Middle floor of a small delta robot frame. It ties three rails together and carries a print head and electronics. Datum: frame axis, x right, y rear, mm. 100 a year; low mass matters.

- Rails pass through every 120° from +y, centres at radius 110: 40 across, 20 deep, V edges 45.1 across at radius 100.
- Bracket below the part at each rail, M5 threads; at the rear (±25.5, 117) and (0, 125).
- Belt guard inside each rail: 19 wide, in to radius 85.8.
- Jack screw standing on top at each rail, 24 N; at the rear (13.5, 93).
- Head, 5 N: 16 barrel on the axis, M3 at x ±25.
- Air duct: 39 radially by 40, centred at radius 55, 30° from +x; M3 at (23.2, 17) and (-23.2, -17) from its centre, radial first.
- Board 100 x 62 centred at (0, -86): M3 at x ±38, y -59.5 and -112.5.
- Wire clip: 2.9 tapping screws at (±13.6, -30.5).
- Supply cord tied near (-62, -84).

The deck is a flat plate with many openings and must be light, so I cut it by laser from 6 mm acetal, about half as dense as aluminium.

Each rail window has 0.25 mm of play. Lobes 76 mm wide reach out to radius 130 to hold the bracket screws. Between the outer 5.5 mm hole and the window only 125 - 2.75 - 120.25 = 2.0 mm is left. That calls for a tough plastic, and for drilling the screw holes in a jig, since the beam would work too near the edge.

The window continues inward, 20 mm wide, to radius 85 for the belt guard. The duct's opening has 0.3 mm a side.

The board's front screws lie at radius 118.7, on the rim of the disc, whose radius is 119.5 mm. A straight front tab, 110 mm wide and out to y -120, gives them material. Their holes are 4 mm, for M3 heat-set inserts. The clip's screws cut their own thread in 2.2 mm holes.

The model, in build123d:

```python
"""Deck."""

import math
from build123d import *

TOWERS = {"A": 0, "B": 120, "C": 240}  # rear, front left, front right
TOWER_R = 110
RAIL_W = 40
RAIL_D = 20
FACE_R = TOWER_R - RAIL_D / 2
VEE_U = 22.9
VEE_H = 2.4
PLATE_T = 6
DISC_R, LOBE_R, BLEND = 119.5, 130, 6.3
DECK_LOBE_W = 76
TAB_W = 110
TAB_Y = -120
RAIL_PLAY, WINDOW_CORNER, VEE_WINDOW_W = 0.25, 1, 4.5
DECK_WINDOW_W = 20
DECK_WINDOW_R = 85
INSERT_D = 4
HEAD_D = 16
HEAD_PITCH = 50
M3_CLEAR, M5_CLEAR = 3.4, 5.5
BRACKET_BOLTS = [(-25.5, 117), (0, 125), (25.5, 117)]
FAN_ANGLE = 30
FAN_R = 55
FAN_W = 40
FLANGE_BOLTS = [(23.2, 17), (-23.2, -17)]
DUCT_L = 39
DUCT_EDGE = 2
DUCT_PLAY = 0.3
TAPPING_PILOT = 2.2
BOARD_Y = -86
BOARD_BOLTS = [(x, y) for x in (-38, 38) for y in (-26.5, 26.5)]
TERMINAL_AT = (-44, 2)
CLIP_Y = -30.5
CLIP_BOLTS = [(-13.6, 0), (13.6, 0)]


def sin(degrees):
    return math.sin(math.radians(degrees))


def cos(degrees):
    return math.cos(math.radians(degrees))


def turned(points, degrees):
    return [(x * cos(degrees) - y * sin(degrees), x * sin(degrees) + y * cos(degrees)) for x, y in points]


def on_towers(points):
    return [p for angle in TOWERS.values() for p in turned(points, angle)]


def lobed_disc(lobe_w, tab=False):
    with BuildSketch() as disc:
        Circle(DISC_R)
        with Locations(*[Rot(0, 0, angle) for angle in TOWERS.values()]):
            Rectangle(lobe_w, LOBE_R, align=(Align.CENTER, Align.MIN))
        if tab:
            Rectangle(TAB_W, -TAB_Y, align=(Align.CENTER, Align.MAX))
        fillet([v for v in disc.vertices() if abs(v.Y) > 1], BLEND)
    return disc.sketch


def tower_window(width, reach):
    """Room for a tower and, inside it, for the belt."""
    with BuildSketch() as window:
        with Locations((0, TOWER_R)):
            RectangleRounded(RAIL_W + 2 * RAIL_PLAY, RAIL_D + 2 * RAIL_PLAY, WINDOW_CORNER)
        with Locations(*[(side * (VEE_U + RAIL_PLAY - VEE_WINDOW_W / 2), FACE_R) for side in (-1, 1)]):
            RectangleRounded(VEE_WINDOW_W, 2 * (VEE_H + WINDOW_CORNER), WINDOW_CORNER)
        with Locations((0, TOWER_R)):
            RectangleRounded(width, TOWER_R - reach, WINDOW_CORNER, align=(Align.CENTER, Align.MAX))
    return window.sketch


def deck_blank():
    window = tower_window(DECK_WINDOW_W, DECK_WINDOW_R)
    with BuildSketch() as blank:
        add(lobed_disc(DECK_LOBE_W, tab=True))
        for angle in TOWERS.values():
            add(window, rotation=angle, mode=Mode.SUBTRACT)
        with Locations(Rot(0, 0, FAN_ANGLE) * Pos(FAN_R, 0)):
            RectangleRounded(DUCT_L + 2 * DUCT_PLAY, FAN_W + 2 * DUCT_PLAY, DUCT_EDGE, mode=Mode.SUBTRACT)
        Circle(HEAD_D / 2, mode=Mode.SUBTRACT)
    return blank.sketch


DUCT_BOLTS = turned([(FAN_R + x, y) for x, y in FLANGE_BOLTS], FAN_ANGLE)
BOARD_POSTS = [(x, BOARD_Y + y) for x, y in BOARD_BOLTS]
CLIP_POSTS = [(x, CLIP_Y + y) for x, y in CLIP_BOLTS]
HEAD_BOLTS = [(-HEAD_PITCH / 2, 0), (HEAD_PITCH / 2, 0)]
CORD_TIE = [(-62, BOARD_Y + TERMINAL_AT[1] + y) for y in (-4, 4)]  # a tie through them relieves the supply's cord

with BuildPart() as deck:
    extrude(deck_blank(), PLATE_T)
    with Locations(*on_towers(BRACKET_BOLTS)):
        Hole(M5_CLEAR / 2)
    with Locations(*DUCT_BOLTS, *HEAD_BOLTS, *CORD_TIE):
        Hole(M3_CLEAR / 2)
    with Locations(*BOARD_POSTS):
        Hole(INSERT_D / 2)
    with Locations(*CLIP_POSTS):
        Hole(TAPPING_PILOT / 2)

result = deck.part
```
